The rover's wheels have no air. Their tread hangs on 192 steel cables, and this part gives each cable its spring.

Datum is the wheel's middle plane and axis.

- It sits on a rim 488.2 mm across, 0.2 mm of play included, and 36 mm wide.
- Twelve carriers, evenly spaced and each 12 mm wide round the rim, clamp it there over the full 36 mm, each with two M6 screws 11 mm either side of the middle.
- There are 96 cables on each side, evenly spaced, pulling outward 86 mm from the middle. Each ends in a 4 mm stud with nuts 8 mm across corners.
- Each cable end should yield at about 7 N/mm.
- A stop ends the movement after 7.4 mm, measured 80 mm from the middle.

Eight a year, for vacuum and -170 °C. A cable that goes slack must not slip out.

With 192 springs to a wheel, separate ones would mean 192 fixings. I cut them all from one strip of full-hard 301 by laser and roll it round the rim. The middle 36 mm stays whole, and 96 leaves stand out on each side.

The pitch is 16 mm. Gaps of 2 mm at the root and 3 mm at the tip leave leaves 14 to 13 mm wide. From root to cable they are 68 mm long. At 1.5 mm thick a leaf that is clamped at its root yields at 3EI/L³ = 7.2 N/mm.

At the stop the root sees about 800 MPa, and the strip yields at 965. A 2 mm leaf would be 2.4 times as stiff.

Each leaf ends at 92 mm, beyond a closed 4.2 mm hole, so a slack cable stays in. The strip's seam falls between two leaves.

The carriers alone don't give that rate. Only one leaf in eight lies under a carrier. At the others the 36 mm band would bend too and add 0.096 mm/N to the leaf's own 0.139, which leaves about 4.3 N/mm instead of 7. At the seam, one end of the strip would be free for 114 mm, and the fourteen cables on it would lift it off the rim.

So each of the twelve spaces between carriers gets a clamp plate: aluminium, 6 mm thick, 36 mm wide and 115 mm long, curved to the strip. It is 23 times as stiff as the band, which then adds only about 0.004 mm/N and leaves about 7.0 N/mm. M6 x 16 screws in pairs, 11 mm either side of the middle, hold it at the first, third, fifth and seventh leaf of its space. That puts a pair 8 mm from the seam, where the plate holds the strip's free end down.

The strip has 96 more 6.6 mm holes for these screws. I ask the rim's designer for the twelve plates and for 96 more M6 threads in the rim, in line with the holes. Plates and screws add about 1.3 kg to a wheel.

The part in build123d (millimetres):

```python
"""Spring ring. Ninety-six tapered leaf springs cut from one strip, each with a closed hole for a cable at both tips."""

import math
from build123d import *

CLEAR = {3: 3.4, 4: 4.5, 5: 5.5, 6: 6.6, 8: 9, 10: 11}
BOND = 0.1
DISC_RIM = (235, 244)
RIM_HALF = 18
LEAVES, LEAF_T, LEAF_HALF, LEAF_GAP = 96, 1.5, 92, (2, 3)  # gap at root and tip: the leaves are 14 to 13 wide
SPRING_R = DISC_RIM[1] + BOND
FERRULE_HOLE = 4.2
LEAF_ANCHOR = 86
LACING = {"Outer": (58, 0, (0, 0), 2), "Cross": (14, 3, (1, 3), 4), "Counter": (-6, -3, (3, 1), 4)}
CARRIERS = 12
CARRIER_SCREWS = [(0, -11), (0, 11)]
CLAMP_LEAVES = range(1, LEAVES, 2)  # between the carriers, clamp plates are screwed down at every second leaf


def path(points, radii, closed=False):
    """A line through the points, each corner rounded by its radius."""
    points, edges, corners = [Vector(p) for p in points], [], []
    for k, (p, r) in enumerate(zip(points, radii)):
        if not r:
            corners.append((p, None, p))
            continue
        a, b = (points[k - 1] - p).normalized(), (points[(k + 1) % len(points)] - p).normalized()
        half = math.acos(a.dot(b)) / 2
        corners.append((p + a * (r / math.tan(half)), p + (a + b).normalized() * (r / math.sin(half) - r), p + b * (r / math.tan(half))))
    for k, (start, middle, end) in enumerate(corners):
        if middle is not None:
            edges.append(Edge.make_three_point_arc(start, middle, end))
        if closed or k + 1 < len(corners):
            edges.append(Edge.make_line(end, corners[(k + 1) % len(corners)][0]))
    return Wire(edges)


def line(corners, closed=False):
    """A flat line through corners (x, y) or (x, y, radius)."""
    return path([c[:2] for c in corners], [c[2] if len(c) > 2 else 0 for c in corners], closed)


def outline(corners):
    return Face(line(corners, closed=True))


def rect(x0, x1, y0, y1, r=0):
    return outline([(x0, y0, r), (x1, y0, r), (x1, y1, r), (x0, y1, r)])


def disc(d, bore=0):
    return Face(Wire.make_circle(d / 2), [Wire.make_circle(bore / 2)] if bore else [])


def polar(r, angle):
    return r * math.cos(math.radians(angle)), r * math.sin(math.radians(angle))


def prism(face, plane, start=-3000, end=3000):
    return Solid.extrude(plane.offset(start) * face, plane.z_dir * (end - start))


def radial(angle):
    """The plane whose normal leaves the z axis at this angle; its y is z."""
    return Plane((0, 0, 0), x_dir=(*polar(1, angle + 90), 0), z_dir=(*polar(1, angle), 0))


CARRIER_ANGLES = [k * 360 / CARRIERS for k in range(CARRIERS)]


def anchors(at_tread):
    """Angle and width of each cable's end."""
    step = 360 / LEAVES
    return [(s * (k + lean * at_tread) * step, s * (width if at_tread else LEAF_ANCHOR))
            for width, lean, firsts, pitch in LACING.values() for s, first in zip((1, -1), firsts) for k in range(first, LEAVES, pitch)]


def band(r, t, half, openings=()):
    """A rolled strip with its butt seam between two leaves; openings are (angle, face)."""
    revolve(Rot(0, 0, 180 / LEAVES + 0.01) * (Plane.XZ * rect(r, r + t, -half, half)), Axis.Z, 359.98)
    if openings:
        add([prism(face, radial(angle), r - 1, r + t + 1) for angle, face in openings], mode=Mode.SUBTRACT)


def both_sides(half):
    return half + [(-y, *rest) for y, *rest in half[::-1]]


root, tip = (gap / 2 for gap in LEAF_GAP)
gaps = [outline(both_sides([(root, s * RIM_HALF, 0.9 * root), (tip, s * LEAF_HALF), (tip, s * (LEAF_HALF + 5))])) for s in (-1, 1)]
openings = [((k + 0.5) * 360 / LEAVES, gap) for k in range(LEAVES) for gap in gaps]
openings += [(angle, Pos(0, z) * disc(FERRULE_HOLE)) for angle, z in anchors(False)]
openings += [(angle, Pos(*p) * disc(CLEAR[6])) for angle in CARRIER_ANGLES for p in CARRIER_SCREWS]
openings += [(k * 360 / LEAVES, Pos(*p) * disc(CLEAR[6])) for k in CLAMP_LEAVES for p in CARRIER_SCREWS]
with BuildPart() as springs:
    band(SPRING_R, LEAF_T, LEAF_HALF, openings)

result = springs.part
```
